This arm carries the left hip drive of a walking exoskeleton and sets the hip width. We need 80 a year, for indoor use.

Datum: middle of the hip axis; x to the wearer's left, y backward, z up.

- It slides along x in a channel from y = 110 to 127.7 and z = 60 to 120, ending at x = 128. A clamp plate at y = 128 squeezes it.
- Travel is 48 mm outward from the position described here. A fixed M6 screw at x = 87, z = 90 reaches 5.7 mm in from the plate and must end the travel.
- The drive's flat face has its normal along (0.999, -0.010, -0.051). Four M5 screws cross it at (195.5, 39.4, 76.9), (196.0, 82.6, 76.7), (197.2, 45.3, 107.3) and (197.6, 88.6, 107.1), and reach 11 mm further.
- A sensor lead passes down at (188, 58); a cable clip with an M4 screw sits on top at (174, 106).

The drive twists the arm with 100 N m about x. Keep x below 170 free forward of y = 80, for the wearer.

The arm must slide, be squeezed, and carry 100 N m round a corner to a leaning face. I mill it in one piece from 7075, so no joint lies in the bend.

The bar is 18 mm deep and 59.9 mm high: 0.1 mm free in height, and 0.3 mm proud of the channel so that the plate grips it. It curves forward, and the drive's seat is cut at the drive's own angle. Four M5 threads are 12.5 mm deep. Their tap drill goes 14.9 mm deep, and at the lower front screw the arm is only 14.6 mm thick: that hole comes out on the wearer's side, and must be deburred there.

Two bays, 14 mm deep, lighten the bar. They leave a 4 mm skin, edges of about 5 mm and a 12 mm middle rib. 

A slot 54.1 mm long and 7 mm deep in the back runs over the M6 screw and gives the 48 mm travel. It cuts into the middle rib, and at full travel 10 mm of it stands outside the channel, so the twist there is still to be tested. An 8 mm hole passes the sensor lead, and blind holes from below lighten the corner.

The part in CadQuery (millimetres):

```python
"""Hip arm left."""

import math
import cadquery as cq

ANKLE_X = 180
SHANK = 405
THIGH = 405
CAMBER = 3  # the legs close in toward the feet
KNEE_BEND = 49
TORSO_LEAN = 11  # against the hip drives, which stand upright
WIDTH_TRAVEL = 48
HOUSING = 22
ARM_SCREWS = [(24, 82), (66.5, 90), (24, 113), (66.5, 121)]
ARM_CLIP = (174, 106)
ARM_WAY = (188, 58)
SOCKET_MID = 36
BAR_Y = (110, 128)
BAR_Z = (60, 120)
WIDTH_STOP = (87, 90)
ARM_TOP = BAR_Z[1] - 0.05
PITCH = {4: 0.7, 5: 0.8}

HIP_X = ANKLE_X + (SHANK - SOCKET_MID + THIGH * math.cos(math.radians(KNEE_BEND))) * math.sin(math.radians(CAMBER))
HIP_ON_TORSO = (
    cq.Location((HIP_X, 0, 0))
    * cq.Location((0, 0, 0), (1, 0, 0), -TORSO_LEAN)
    * cq.Location((0, 0, 0), (0, 1, 0), CAMBER)
)


def panel(x0, x1, y0, y1, z0, z1, r):
    """A block along Y with rounded corners."""
    return (
        cq.Workplane("XY")
        .box(x1 - x0, y1 - y0, z1 - z0)
        .edges("|Y")
        .fillet(r)
        .translate(((x0 + x1) / 2, (y0 + y1) / 2, (z0 + z1) / 2))
    )


def bored(*section):
    """A hole of this section (radius, depth), running up from the origin."""
    return cq.Workplane("XZ").polyline([(0, 0), *section]).close().revolve(360, (0, 0, 0), (0, 1, 0))


def drilled(d, depth):
    return bored((d / 2, 0), (d / 2, depth), (0, depth + 0.18 * d))


def tapped(d, depth):
    """Blind threads, with the tap drill three pitches deeper."""
    core, end = round(d - PITCH[d], 1) / 2, depth + 3 * PITCH[d]
    return bored((d / 2, 0), (d / 2, depth), (core, depth), (core, end), (0, end + 0.36 * core))


def make_hip_arm_left():
    """The width slide, which curves forward to the inner face of the hip drive."""
    x, z = WIDTH_STOP
    bottom = BAR_Z[0] + 0.05
    corners = [
        (8, BAR_Y[0], 2),
        (160, BAR_Y[0], 35),
        (181, 70, 30),
        (181, 30, 6),
        (206, 30, 0),
        (206, BAR_Y[1], 42),
        (8, BAR_Y[1], 2),
    ]
    arm = (
        cq.Workplane("XY", origin=(0, 0, bottom))
        .polyline([(u, v) for u, v, r in corners])
        .close()
        .extrude(ARM_TOP - bottom)
    )
    for u, v, r in corners:
        if r:
            middle = (u, v, (bottom + ARM_TOP) / 2)
            arm = arm.edges("|Z").edges(cq.selectors.NearestToPointSelector(middle)).fillet(r)

    for z0, z1 in ((z - 25, z - 6), (z + 6, z + 25)):
        arm = arm.cut(panel(13, 137, BAR_Y[0], BAR_Y[1] - 4, z0, z1, 7))
    for u, v, d in ((176, 109, 19), (157, 117.5, 12)):
        arm = arm.cut(drilled(d, 44).translate((u, v, BAR_Z[0])))
    arm = arm.cut(cq.Workplane("XY").moveTo(*ARM_WAY).circle(4).extrude(BAR_Z[1]))  # for the joint encoder's lead

    housing = cq.Workplane("XY").box(HOUSING + 10, 250, 200, centered=False).translate((-HOUSING, -50, 0))
    arm = arm.cut(housing.val().moved(HIP_ON_TORSO))
    arm = arm.cut(panel(x - WIDTH_TRAVEL - 3.05, x + 3.05, BAR_Y[1] - 7, BAR_Y[1], z - 3.3, z + 3.3, 3))

    screw = tapped(5, 12.5).rotate((0, 0, 0), (0, 1, 0), -90).val()
    for v, w in ARM_SCREWS:
        arm = arm.cut(screw.moved(HIP_ON_TORSO * cq.Location((-HOUSING, v, w))))
    clip = tapped(4, 8).rotate((0, 0, 0), (1, 0, 0), 180)
    return arm.cut(clip.translate((*ARM_CLIP, ARM_TOP)))


result = make_hip_arm_left()
```
